This part closes the rear of a sewer crawler's lift actuator and hangs the actuator on its pivot. Datum: the rod's axis on the gear plate's rear face; x sideways, y up, depth to the rear.

- Gear plate: bevelled outline 84 x 40, with an O-ring 1.9 inside its edge. Clearance holes at x ±11, y ±14 lead to M4 threads in the housing beyond. They lie inside the O-ring, so each screw has a bonded seal, 4.5 x 7 x 1, under its head.
- To be enclosed: two 26 mm gears at x 0 and 24, down to depth 13; the lead screw's end and its 10 mm hexagon nut, to depth 20.5; a connector 14 x 6 x 12 near x −26, y −7.
- Cable entry from the rear: gland M12 x 1.5, thread 6 long.
- Pivot axis: along x at y −13, depth 50.6. The base's bushes, 8 mm bore, face inward at x ±29.
- Force: 1.2 kN along the rod, either way.
- Submerged in sewage; 60 a year.

Cover and pivot are one piece, so the rod's force goes straight from the screws into the lugs. I mill it from a block of 6061 from four sides and anodise it black.

The room is three overlapping 28 mm bores, 14.5 deep, for gears and connector. Only the lead screw's end needs more, so a local 18 mm recess goes to 21 and leaves 1.5 mm there. The rest of the end wall stays 8 mm thick and holds the gland's whole thread.

Two lugs, 12.5 thick with ends of R7, reach back to the pivot. Their outer faces at 28.9 leave 0.1 mm to the bushes. Each lug has an 8 mm pilot, 3 deep, ahead of its M6 thread, so a pivot screw's shank takes the side load and the thread doesn't. At 600 N a lug, the pull alone puts 6.4 MPa on the metal beside the hole. The bushes are 8 long, so the force acts 10.7 mm outside the middle of that section and bends it too: 6.4 N m on 176 mm³ adds 36 MPa. That makes about 43 MPa at the lug's outer face, and 6061-T6 yields at about 275.

The four screw holes run the full depth between the bores. The rear face stays flat round them for the bonded seals, without which the room would flood.

The model, in FreeCAD:

```python
"""Actuator cap. z runs forward along the rod; the gear plate's rear face lies at z = 39.5, so depth is 39.5 - z."""

import math
import FreeCAD as App
import Part
from FreeCAD import Vector

SIDES = (1, -1)  # right (+x), left
PITCH = {1.6: 0.35, 2: 0.4, 2.5: 0.45, 3: 0.5, 4: 0.7, 5: 0.8, 6: 1}
CLEAR = {1.6: 1.8, 2: 2.4, 2.5: 2.9, 3: 3.4, 4: 4.5, 5: 5.5, 6: 6.6}
GLAND_D = 12
KNEE = (57, 211)
ACTUATOR_FOOT = (273, 116)
PILOT_D = 8
PILOT_DEPTH = 3
ACTUATOR_L, CAP_DROP, CAP_LUG_R = 224.5, 13, 7
CAP_PIVOT = (-CAP_DROP, ACTUATOR_L - math.sqrt(math.dist(ACTUATOR_FOOT, KNEE) ** 2 - CAP_DROP ** 2))
BARREL_W = 84
BARREL_H = 40
BARREL_BEVEL = [(21, -BARREL_H / 2), (37, -14.5)]
CAP_Z = 17
CAP_FLOOR = 25
GEAR_PLATE_Z = 39.5
LIFT_M = 1
LIFT_TEETH = 24
SCREW_END_Z = 19
LIFT_MOTOR_X = LIFT_M * LIFT_TEETH
BARREL_SCREWS = [(a * 11, b * 14) for a in SIDES for b in SIDES]
CAP_LUG_X = (16.4, 28.9)
CAP_GLAND_AT = (-21, 7)
X = Vector(1, 0, 0)
Z = Vector(0, 0, 1)


def bore(shape, normal, points, d, depth):
    """Holes from points on a face, whose normal points out of the metal."""
    for p in points:
        shape = shape.cut(Part.makeCylinder(d / 2, depth, Vector(*p), normal * -1))
    return shape


def tap(shape, normal, points, d, depth):
    """A blind thread, with its tap drill two pitches deeper."""
    pitch = PITCH[d]
    shape = bore(shape, normal, points, d, depth)
    return bore(shape, normal, points, d - pitch, depth + 2 * pitch)


def mirrored(points):
    return points + [(-x, y) for x, y in reversed(points)]


def pivot_seat(shape, normal, points, depth):
    """M6 behind a bored pilot, so that a pivot screw's shank takes the bending."""
    shape = bore(shape, normal, points, PILOT_D, PILOT_DEPTH)
    return tap(shape, normal, points, 6, depth)


def barrel(z, height):
    w = BARREL_W / 2
    points = mirrored([*BARREL_BEVEL, (w, -4), (w, 4), *[(x, -y) for x, y in reversed(BARREL_BEVEL)]])
    corners = [Vector(x, y, z) for x, y in points]
    body = Part.Face(Part.makePolygon(corners + corners[:1])).extrude(Z * height)
    return body.makeFillet(9, [e for e in body.Edges if e.BoundBox.ZLength > height / 2])


def lug(s):
    """A round-ended lug below the cap, on side s."""
    x = s * CAP_LUG_X[0]
    y, z = CAP_PIVOT
    r = CAP_LUG_R
    a, b = Vector(x, y - r, CAP_Z), Vector(x, y - r, z)
    c, d = Vector(x, y + r, z), Vector(x, y + r, CAP_Z)
    profile = Part.Wire([
        Part.LineSegment(a, b).toShape(),
        Part.Arc(b, Vector(x, y, z - r), c).toShape(),
        Part.LineSegment(c, d).toShape(),
        Part.LineSegment(d, a).toShape(),
    ])
    return Part.Face(profile).extrude(X * (s * (CAP_LUG_X[1] - CAP_LUG_X[0])))


def barrel_room(side_d, middle_d, z, height):
    """Three bores side by side: connector, lead screw's gear, motor's gear."""
    h = 18 / 2
    m = math.sqrt((middle_d / 2) ** 2 - h ** 2)
    n = LIFT_MOTOR_X - math.sqrt((side_d / 2) ** 2 - h ** 2)
    end = LIFT_MOTOR_X + side_d / 2

    def line(p, q):
        return Part.LineSegment(Vector(*p, z), Vector(*q, z)).toShape()

    def arc(p, q, r):
        return Part.Arc(Vector(*p, z), Vector(*q, z), Vector(*r, z)).toShape()

    profile = Part.Wire([
        line((m, h), (n, h)),
        arc((n, h), (end, 0), (n, -h)),
        line((n, -h), (m, -h)),
        arc((m, -h), (0, -middle_d / 2), (-m, -h)),
        line((-m, -h), (-n, -h)),
        arc((-n, -h), (-end, 0), (-n, h)),
        line((-n, h), (-m, h)),
        arc((-m, h), (0, middle_d / 2), (m, h)),
    ])
    return Part.Face(profile).extrude(Z * height)


cap = barrel(CAP_Z, GEAR_PLATE_Z - CAP_Z)
for s in SIDES:
    cap = cap.fuse(lug(s)).removeSplitter()
    cap = pivot_seat(cap, X * s, [(s * CAP_LUG_X[1], *CAP_PIVOT)], CAP_LUG_X[1] - CAP_LUG_X[0])
cap = cap.cut(barrel_room(28, 28, CAP_FLOOR, GEAR_PLATE_Z - CAP_FLOOR))
cap = bore(cap, Z, [(0, 0, CAP_FLOOR)], 18, CAP_FLOOR - SCREW_END_Z + 0.5)  # for the lead screw's lock nut
cap = bore(cap, Z * -1, [(*CAP_GLAND_AT, CAP_Z)], GLAND_D, CAP_FLOOR - CAP_Z)
cap = bore(cap, Z * -1, [(x, y, CAP_Z) for x, y in BARREL_SCREWS], CLEAR[4], GEAR_PLATE_Z - CAP_Z)

result = cap.removeSplitter()
Part.show(result)
```
